- Closes the front of a mower's cutting space against thrown stones, and lets standing grass in.
- Hangs on the front face of a cross tube 40 mm high, between side plates 724 mm apart.
- Datum: the tube's middle line, 79 mm above the ground at the lowest setting. The lower edge should then be about 30 mm above the ground.
- Five M6 rivet nuts sit on that line, 160 mm apart, the middle one on the centreline. Their heads are 13 mm across and stand 1.5 mm proud.
- A steel strip 20 mm wide clamps it along the line.
- Drags over grass and stumps at walking pace, in sun, rain and some petrol vapour.
- 30 a year; crews replace it themselves.

The flap has to bend for grass and fall back at once, so it is a plain strip of 4 mm rubber. EPDM stands sun and rain for years. It resists petrol poorly, but here it meets only vapour and is cheap to replace.

It is 716 mm long, which leaves 4 mm to each side plate so that it swings without rubbing. It hangs 49 mm below the screw line, down to 30 mm above the ground. Above the line it reaches 12 mm, just past the clamping strip's edge, so the strip grips its full width.

The five holes are 13.5 mm, larger than the screws need. They fit round the rivet nuts' heads, so the rubber lies flat on the tube; smaller holes would leave it propped on the heads. The outline is cut straight from sheet, with 4 mm corner radii.

CAD program (CadQuery, mm):

```python
"""Front flap."""

import cadquery as cq

RIVET_NUT = {5: (7, 10, 1, 6.5, 12), 6: (9, 13, 1.5, 7.5, 14)}  # hole, head, its height, and the depths of the thread's ends
FRAME_X, SIDE_T = 366, 4  # outer face of the side plates
INNER_X = FRAME_X - SIDE_T
SETTING_Z = 79
FLAP_L = 2 * (INNER_X - 4)
FLAP_T = 4
FLAP_LOW = 30
FLAP_PITCH = 160
FLAP_SCREWS = 5
STRIP_W = 20
FLAP_XS = [FLAP_PITCH * (k - (FLAP_SCREWS - 1) / 2) for k in range(FLAP_SCREWS)]
length = FLAP_L
above = STRIP_W / 2 + 2
below = SETTING_Z - FLAP_LOW
thickness = FLAP_T
hole = RIVET_NUT[6][1] + 0.5

result = (
    cq.Workplane("XY")
    .center(0, (above - below) / 2)
    .rect(length, above + below)
    .extrude(thickness)
    .edges("|Z")
    .fillet(4)
    .cut(
        cq.Workplane("XY")
        .pushPoints([(x, 0) for x in FLAP_XS])
        .circle(hole / 2)
        .extrude(thickness)
    )
)
```
